This plate carries a clip-on drive beside the right knee and passes its reaction to the thigh. Datum: knee axis, outer face z 0, z outward, y up, x forward.

- Drive: 77 mm face at z -3.3, held 0.7 off its seat's floor by the pads. At 34 mm radius, epoxy-bedded bushes 7.5 × 4 (90, 210, 330 degrees) and 8 mm pads, floor z -7.3 (30, 150, 270). Catch screws: x ±42.5, y ±4.25, z -6.7. Magnet 4 × 3 at (-5, 52).
- Hinge sleeve: 54 mm, flange 63 below z -9. Clamp: 65 mm, 12 mm scallops at bushes and pads, z -6 to -4, six screws on 58 mm.
- Lower half: from z -11.1, groove floor -19.2; 10 mm buffers at radius 37, 86 degrees either side of upright. Stop 0.5 degrees past straight and at 95.5 bent.
- Thigh: axis at z -71, sewn cuff of 62 mm outside radius. A 50 mm strap at y 106 doubles back on the plate.
- 23 N m, 43 at a stop; 20 a year, no tooling.

The cuff pushes with 23 / 0.106 = 217 N, and it does so 71 mm inboard of the plate's outer face, so the arm is mostly twisted. A flat arm is weak in twist. Under the strap I make it a closed box of two cells with 2.5 mm walls, which laser-sintered PA12 allows in one piece; four 6 mm holes on the leg's side let the powder out.

The arm is 66 mm wide at its root and narrows to 50 mm at the strap. A saddle beneath it fills the space to the cuff and grows into a 3 mm shell round the leg, with two rows of six stitch holes.

A slot for the strap would cut the box open, so the strap turns round a 10 × 4 mm bar on two posts above the face.

The lug lies in front, between 4.5 and 80.5 degrees less half a buffer at each end, where the buffers arrive at straight and at full bend. Oversize bush holes leave room for epoxy.

The part in build123d (millimetres):

```python
"""Right knee upper plate."""

import math
from collections import namedtuple
from build123d import *

RIGHT = -1
LEG_X, HIP_X, KNEE_X = 82, 173, 153  # middle of the body to the leg's axis and to the pods' seats
HIP_RANGE, KNEE_RANGE = (-25, 95), (0, 95)  # from the upright stance
STOP_FREE = 0.5  # the stops' buffers touch so far outside each range
HIP_STOPS, KNEE_STOPS = [(low - STOP_FREE, high + STOP_FREE) for low, high in (HIP_RANGE, KNEE_RANGE)]
POD_R = 44
POD_THICK = 55
LATCH_SEAT, LATCH_Z = 42.5, 11.8  # flats for the two latches; the levers' pivots
LATCH_GIVE = 0.7  # pods and hatch ride this high on their pads, so that the latches always pull and can pass dead centre
PRINT_PLAY = 0.3
M3_CLEAR = 3.4
FACE_Z = -4  # the floor of the drive's seat; the drive's face rides LATCH_GIVE above it
CAP_OD = 77
Pin = namedtuple("Pin", "shank shank_long head head_long play taper radius angles")  # play: of the head, on the diameter
DRIVE_PIN = Pin(6, 7, 7, 9, 0.03, 2, 15, (90, 225, 315))  # unevenly spaced, so that the output mates in one position only
LOCATING_PIN = Pin(4, 4.5, 5, 6, 0.2, 2, 34, (90, 210, 330))  # the drive pins alone centre the pod; these float, and take the housing's torque
LOCATING_BUSH = (LOCATING_PIN.head, 7.5, 4)  # bore, outside, length
BUSH_FLOAT = 0.5  # the bushes are bedded in epoxy while they sit on the full-size pins of a master pod, which centres them on the pivot
SEAT_PAD_D, SEAT_PAD_T, SEAT_PAD_SQUEEZE, SEAT_PAD_R, SEAT_PAD_ANGLES = 8, 5, 1, LOCATING_PIN.radius, (30, 150, 270)
KEY_D = 4
KEY_T = 3
KEY_Y = 52
KNEE_KEY_X = 5
LATCH_REACH = 15
LATCH_WIRE = 1.8
CATCH_HOLES = [(6, -4.25), (6, 4.25)]
HOOK_X = LATCH_REACH - LATCH_WIRE
RING_D, RING_T, ARM_WIDE, ARM_T = 88, 10.5, 50, 8
PIVOT_WIDE = 5
CLAMP_T = 2
CLAMP_OD, CLAMP_PCD, CLAMP_BOLTS, SCALLOP_D = 65, 58, 6, 12
SLEEVE_OD, SLEEVE_FLANGE_D, SLEEVE_FLANGE_T, SLEEVE_LIP = 54, 63, 3, 1
LUG_R = 37
LUG_WIDE = 10
LUG_Z = -18.7
LUG_ROOT = 1.5
BUFFER_LONG = 10
BUFFER_ANGLE = 86
INNER_JOGGLE = (46, 66)
LOWER_ARM_Z = -13
KNEE_ARM = 140
KNEE_ROOT_WIDE = 66
SADDLE_Y = {"Thigh": -INNER_JOGGLE[1], "Knee": 47, "Shank": -INNER_JOGGLE[1]}  # where the saddle under each arm begins
CELL_WALL, CELL_END, POWDER_HOLE = 2.5, 6, 6  # the box section under each strap
BAR_WIDE, BAR_T, BAR_GAP, BAR_POST = 10, 4, 2.3, 6  # the bar on each arm that its strap doubles back round
HIP_NECK = (58, 90)
Cuff = namedtuple("Cuff", "radius low high strap_z strap_wide strap_end elastic tongue lap_end")
ARM_GAP = 1
SHELL_T, SHELL_SPAN, SHELL_TAPER, STITCH_D, STITCH_ANGLE, STITCHES = 3, 42, 36, 2, 38, 6
CUFFS = {
    "Thigh": Cuff(HIP_X + LOWER_ARM_Z - ARM_GAP - LEG_X, -160, -93, -123, 62, 120, None, 160, 80),
    "Knee": Cuff(KNEE_X - ARM_T - ARM_GAP - LEG_X, 30, 136, 106, 50, 125, 127, 165, 80),
    "Shank": Cuff(KNEE_X + LOWER_ARM_Z - ARM_GAP - LEG_X, -160, -70, -123, 62, 94, 96, 150, 66),
}
RIB_PITCH, RIB_GAP, RIB_DEEP = 10, 3, 0.7  # of the elastic webbing
PILOT = {2.2: 1.7, 2.9: 2.3}  # holes for thread-forming screws in plastic
UP = (Align.CENTER, Align.CENTER, Align.MIN)
DOWN = (Align.CENTER, Align.CENTER, Align.MAX)


def polar(radius, degrees):
    return radius * math.cos(math.radians(degrees)), radius * math.sin(math.radians(degrees))


def on(z, points):
    return [(x, y, z) for x, y in points]


def chamfered(points):
    """A closed outline of (diameter, z) or (diameter, z, chamfer) as plain (radius, z) points."""
    spots, out = [Vector(p[0] / 2, p[1]) for p in points], []
    for k, point in enumerate(points):
        here, sides = spots[k], (spots[k - 1], spots[(k + 1) % len(spots)])
        out += [here + (other - here).normalized() * point[2] for other in sides] if len(point) > 2 else [here]
    return [(v.X, v.Y) for v in out]


def section(points):
    """The half section of a turned piece."""
    with BuildSketch(Plane.XZ) as half:
        with BuildLine():
            Polyline(chamfered(points), close=True)
        make_face()
    return half.sketch


Band = namedtuple("Band", "start heading path thick low high lean", defaults=(0,))


def path_length(path):
    return sum(step[0] * math.radians(abs(step[1])) if isinstance(step, tuple) else step for step in path)


def along(band, distance):
    """Point and heading of a band's middle line."""
    here, heading = Vector(band.start), band.heading
    for step in band.path:
        run = min(distance, path_length([step]))
        if isinstance(step, tuple):
            radius = math.copysign(step[0], step[1])
            turn = math.degrees(run / radius)
            here += Vector(polar(radius, heading + 90)) - Vector(polar(radius, heading + turn + 90))
            heading += turn
        else:
            here += Vector(polar(run, heading))
        distance -= run
    return here, heading


def across(band, distance):
    """The plane that cuts a band there: x to its left, y up."""
    here, heading = along(band, distance)
    return Plane((here.X, here.Y, band.low), x_dir=(*polar(1, heading + 90), 0), z_dir=(*polar(1, heading), 0))


def make_band(band, ribbed=False):
    """A ribbed band has grooves along its right face."""
    wide = (band.high - band.low) / math.cos(math.radians(band.lean))
    with BuildPart() as strip:
        for k, step in enumerate(band.path):
            plane = across(band, path_length(band.path[:k]))
            with BuildSketch(plane), Locations(Rot(0, 0, -band.lean) * Pos(0, wide / 2)):
                Rectangle(band.thick, wide)
                if ribbed:
                    with Locations((-band.thick / 2, 0)), GridLocations(0, RIB_PITCH, 1, round(wide / RIB_PITCH) - 1):
                        Rectangle(2 * RIB_DEEP, RIB_GAP, mode=Mode.SUBTRACT)
            if isinstance(step, tuple):
                way = math.copysign(1, step[1])
                revolve(axis=Axis(plane.origin + plane.x_dir * way * step[0], (0, 0, way)), revolution_arc=abs(step[1]))
            else:
                extrude(amount=step)
    return strip.part


def hoop(inner, thick, first, last, low, high):
    """A band round the z axis from one angle to another."""
    radius = inner + thick / 2
    return Band(polar(radius, first), first + 90, [(radius, last - first)], thick, low, high)


POD_LIFT = Pos(0, 0, LATCH_GIVE)  # a pod on its frame
POD_LATCHES = [Plane((way * LATCH_SEAT, 0, LATCH_Z), x_dir=(0, 0, -1), z_dir=(way, 0, 0)).location for way in (1, -1)]
DRIVE_PINS, LOCATING_PINS = [[polar(pin.radius, angle) for angle in pin.angles] for pin in (DRIVE_PIN, LOCATING_PIN)]
SEAT_PADS = [polar(SEAT_PAD_R, angle) for angle in SEAT_PAD_ANGLES]
SEAT_PAD_Z = FACE_Z + LATCH_GIVE + SEAT_PAD_SQUEEZE - SEAT_PAD_T
PIVOT_TOP = FACE_Z - CLAMP_T
PIVOT_Z = PIVOT_TOP - PIVOT_WIDE
SLEEVE_Z = PIVOT_Z - SLEEVE_LIP
SCALLOP_ANGLES = sorted(LOCATING_PIN.angles + SEAT_PAD_ANGLES)


def about_upright(x):
    """From coordinates about an upright axis of the wearer, with x outward, to those of a frame whose seat is so far from it."""
    return Plane((0, 0, -x), x_dir=(0, 0, 1), z_dir=(0, 1, 0)).location


def make_shell(name):
    """The end of an arm, about the leg's axis: it cups the leg, and the cuff is sewn to it through two rows of holes."""
    cuff = CUFFS[name]
    high, root = cuff.strap_wide - 2, cuff.radius + ARM_GAP + ARM_T - 2
    with BuildPart() as shell:
        with BuildSketch(Plane.XY.offset(cuff.strap_z)):
            Polygon((0, 0), polar(2 * cuff.radius, -SHELL_SPAN), polar(2 * cuff.radius, SHELL_SPAN), align=None)
            Circle(cuff.radius + SHELL_T, mode=Mode.INTERSECT)
            half = [polar(cuff.radius + SHELL_T, -SHELL_TAPER), (root, -ARM_WIDE / 2)]  # the wings thicken toward the arm
            Polygon(*half, *[(x, -y) for x, y in half[::-1]], align=None)
            Circle(cuff.radius, mode=Mode.SUBTRACT)
        extrude(amount=high / 2, both=True)
        with BuildSketch(Plane.XY.offset(SADDLE_Y[name])):  # a saddle under the arm, from near the hub to the shell's far edge
            Rectangle(cuff.radius + SHELL_T + ARM_GAP, ARM_WIDE, align=(Align.MIN, Align.CENTER))
            Circle(cuff.radius, mode=Mode.SUBTRACT)
        extrude(amount=cuff.strap_z + math.copysign(high / 2, cuff.strap_z) - SADDLE_Y[name])
        with Locations(*[Rot(0, 0, way * STITCH_ANGLE) * Pos(cuff.radius, 0, cuff.strap_z) * Rot(0, 90, 0) for way in (1, -1)]):
            with GridLocations(high / STITCHES, 0, STITCHES, 1):
                Cylinder(STITCH_D / 2, 3 * SHELL_T, mode=Mode.SUBTRACT)
    return shell.part


def make_arm_cells(name):
    """Under its strap each arm is a closed box of two cells. The powder leaves them by holes that the cuff covers."""
    cuff = CUFFS[name]
    long = cuff.strap_wide - 2 * CELL_END
    with BuildPart() as cells:
        with BuildSketch(Plane.XY.offset(cuff.strap_z)) as outline:
            Rectangle(cuff.radius + ARM_GAP + ARM_T - CELL_WALL, ARM_WIDE - 2 * CELL_WALL, align=(Align.MIN, Align.CENTER))
            Circle(cuff.radius + CELL_WALL, mode=Mode.SUBTRACT)
            Rectangle(4 * cuff.radius, CELL_WALL, mode=Mode.SUBTRACT)
            fillet(outline.vertices(), 1.5)
        extrude(amount=long / 2, both=True)
        with BuildSketch(Plane.YZ.offset(cuff.radius + CELL_WALL + 1)), Locations((0, cuff.strap_z)), GridLocations(ARM_WIDE / 2, long - 2 * POWDER_HOLE, 2, 2):
            Circle(POWDER_HOLE / 2)
        extrude(amount=-3 * CELL_WALL)
    return cells.part


def make_strap_bar(name, face):
    """It stands on two posts over the arm's face, so that no slot cuts the arm."""
    cuff = CUFFS[name]
    span, high = cuff.strap_wide + 2, BAR_GAP + BAR_T
    with BuildPart() as bar:
        with BuildSketch(Plane.XZ.offset(-cuff.strap_z)), Locations((0, face + BAR_GAP + BAR_T / 2)):
            SlotOverall(BAR_WIDE, BAR_T)
        extrude(amount=span / 2, both=True)
        with Locations((0, cuff.strap_z, face - 1)), GridLocations(0, span + BAR_POST, 1, 2):
            Box(2 * BAR_WIDE, BAR_POST, high + 1, align=UP)
        fillet([e for e in bar.edges().filter_by(Axis.Y) if abs(e.center().X) > BAR_WIDE - 0.1 and e.center().Z > face], BAR_T)
    return bar.part


def clamp_outline(play=0):
    """The outer clamp's rim, scalloped round the bushes and pads."""
    with BuildSketch() as outline:
        Circle(CLAMP_OD / 2 + play)
        with Locations(*[polar(LOCATING_PIN.radius, angle) for angle in SCALLOP_ANGLES]):
            Circle(SCALLOP_D / 2 - play, mode=Mode.SUBTRACT)
    return outline.sketch


def make_stop_lug(turns):
    """Its flat ends meet the buffers squarely at these two turns of the lower plate about z."""
    ends = (90 - BUFFER_ANGLE + max(turns), 90 + BUFFER_ANGLE + min(turns))
    with BuildPart() as lug:
        add(make_band(hoop(LUG_R - LUG_WIDE / 2, LUG_WIDE, *ends, LUG_Z, 1 - RING_T)))
        for angle in ends:
            with BuildSketch(Plane(Rot(0, 0, angle) * Plane.YZ.location)), Locations((0, -RING_T)):
                RectangleRounded(BUFFER_LONG, RING_T, LUG_ROOT, align=(Align.CENTER, Align.MAX))
            extrude(amount=RING_D / 2, mode=Mode.SUBTRACT)
    return lug.part


def make_frame_ring(turns, key_x, root_wide):
    """The ring of a left upper plate: it takes the pod, the bearing's sleeve, the stop lug and the catch plates."""
    with BuildPart() as ring:
        Cylinder(RING_D / 2, RING_T, align=DOWN)
        with BuildSketch():  # root of the arm
            Rectangle(root_wide, HIP_NECK[0], align=(Align.CENTER, Align.MIN))
        extrude(amount=-ARM_T)
        fillet([e for e in ring.edges().filter_by(Axis.Z) if abs(abs(e.center().X) - root_wide / 2) < 0.01 and -ARM_T < e.center().Z and e.center().Y < RING_D / 2], 25)
        add(make_stop_lug(turns))
        seat, bore, flange = [d + 2 * PRINT_PLAY for d in (CAP_OD, SLEEVE_OD, SLEEVE_FLANGE_D)]
        step = SLEEVE_Z + SLEEVE_FLANGE_T
        revolve(section([(0, 1), (seat + 3, 1), (seat, -0.5), (seat, FACE_Z), (bore, FACE_Z), (bore, step), (flange, step), (flange, -RING_T), (0, -RING_T)]),
                mode=Mode.SUBTRACT)
        with BuildSketch(Plane.XY.offset(FACE_Z)):
            add(clamp_outline(PRINT_PLAY))
        extrude(amount=-CLAMP_T - PRINT_PLAY, mode=Mode.SUBTRACT)
        with BuildSketch(Plane.XY.offset(FACE_Z)), PolarLocations(CLAMP_PCD / 2 - 1, CLAMP_BOLTS):  # notches for the outer clamp's screws
            SlotCenterToCenter(2, M3_CLEAR)
        extrude(amount=-RING_T, mode=Mode.SUBTRACT)
        with Locations(*on(FACE_Z, LOCATING_PINS)):
            Cylinder((LOCATING_BUSH[1] + BUSH_FLOAT) / 2, LOCATING_BUSH[2], align=DOWN, mode=Mode.SUBTRACT)
            Cylinder(LOCATING_PIN.head / 2 + 0.5, RING_T + FACE_Z, align=DOWN, mode=Mode.SUBTRACT)
        with Locations(*on(SEAT_PAD_Z, SEAT_PADS)):
            Cylinder(SEAT_PAD_D / 2 + 0.5, FACE_Z - SEAT_PAD_Z, align=UP, mode=Mode.SUBTRACT)
        with Locations((key_x, KEY_Y)):
            Cylinder((KEY_D + PRINT_PLAY) / 2, KEY_T, align=DOWN, mode=Mode.SUBTRACT)
        with Locations(POD_LIFT), Locations(*POD_LATCHES):
            Box(2 * POD_THICK, POD_R, 5, align=UP, mode=Mode.SUBTRACT)
            with Locations(*[(HOOK_X + x, y) for x, y in CATCH_HOLES]):
                Hole(PILOT[2.2] / 2, 9.3)
    return ring.part


side = RIGHT

with BuildPart() as plate:
    add(make_frame_ring(KNEE_STOPS, KNEE_KEY_X, KNEE_ROOT_WIDE))
    with BuildSketch() as arm:
        half = [(KNEE_ROOT_WIDE / 2, HIP_NECK[0]), (ARM_WIDE / 2, CUFFS["Knee"].strap_z - CUFFS["Knee"].strap_wide / 2), (ARM_WIDE / 2, KNEE_ARM)]
        Polygon(*half, *[(-x, y) for x, y in half[::-1]], align=None)
        fillet(arm.vertices().group_by(Axis.Y)[-1], 8)
    extrude(amount=-ARM_T)
    add(about_upright(KNEE_X - LEG_X) * make_shell("Knee"))
    add(about_upright(KNEE_X - LEG_X) * make_arm_cells("Knee"), mode=Mode.SUBTRACT)
    add(make_strap_bar("Knee", 0))
    if side == RIGHT:
        mirror(about=Plane.YZ, mode=Mode.REPLACE)

result = plate.part
```
